A camera post stands on a short column on a training bench. A piece is needed between column and post socket, as their screws don't line up. The common axis is the datum.

- Below: a column 60 mm square, with M5 threads 15 mm deep at (−15, −15) and (15, 15).
- Above: the socket's flat flange, 66 mm across, with four M4 screws on a 52 mm circle at 0°, 90°, 180° and 270°. They reach 6 mm below the flange.
- The flange has to lie flat, and covers the column's screws.
- Someone may pull the post sideways with 50 N, 660 mm above this piece.
- It is in plain view. 300 a year.

The job is to change one screw pattern into another while the upper part hides the lower screws. A plate does that: 68 × 64 × 8 mm, milled from 6061-T6 and anodised.

Two counterbored holes take M5 screws down into the column. The counterbores are 5.5 mm deep, so the 5 mm heads stay 0.5 mm under the surface and the flange lies flat. That leaves 2.5 mm under each head. The pull of 50 N makes 33 N m; if the farther screw takes it alone, 45 mm from the column's opposite edge, it holds some 730 N. Round an 8.5 mm head that shears the 2.5 mm at about 11 MPa.

The four M4 threads go right through the 8 mm, more than the 6 mm that the screws reach. They lie on the plate's centre lines, away from the M5 heads on the diagonal.

The model, in OpenSCAD:

```openscad
/* Pedestal top. */

$fn = 96;

stand_cores = 30;
stand_top = [68, 64, 8];
stand_circle = 52;
clear = 5.5;  // M5
head = 8.5;   // M5, ISO 4762
eps = 0.01;

column_screws = [for (s = [-1, 1]) [s * stand_cores / 2, s * stand_cores / 2]];

t = stand_top[2];

// Places on a bolt circle.
function circle_of(count, diameter, start = 0) =
    [for (k = [0 : count - 1])
        let (a = start + 360 * k / count)
        diameter / 2 * [cos(a), sin(a)]];

// Holes that go down from the top face.
module drill(places, diameter, depth) {
    for (p = places)
        translate([p[0], p[1], t - depth])
            cylinder(d = diameter, h = depth + eps);
}

module counterbore(places, sink, depth) {
    drill(places, clear, depth);
    drill(places, head + 1, sink);
}

module flat(width, height, thickness, radius = 2) {
    linear_extrude(thickness)
        offset(r = radius)
            square([width - 2 * radius, height - 2 * radius], center = true);
}

difference() {
    flat(stand_top[0], stand_top[1], t);
    counterbore(column_screws, 5.5, t + eps);
    drill(circle_of(4, stand_circle), 4, t + eps);
}
```
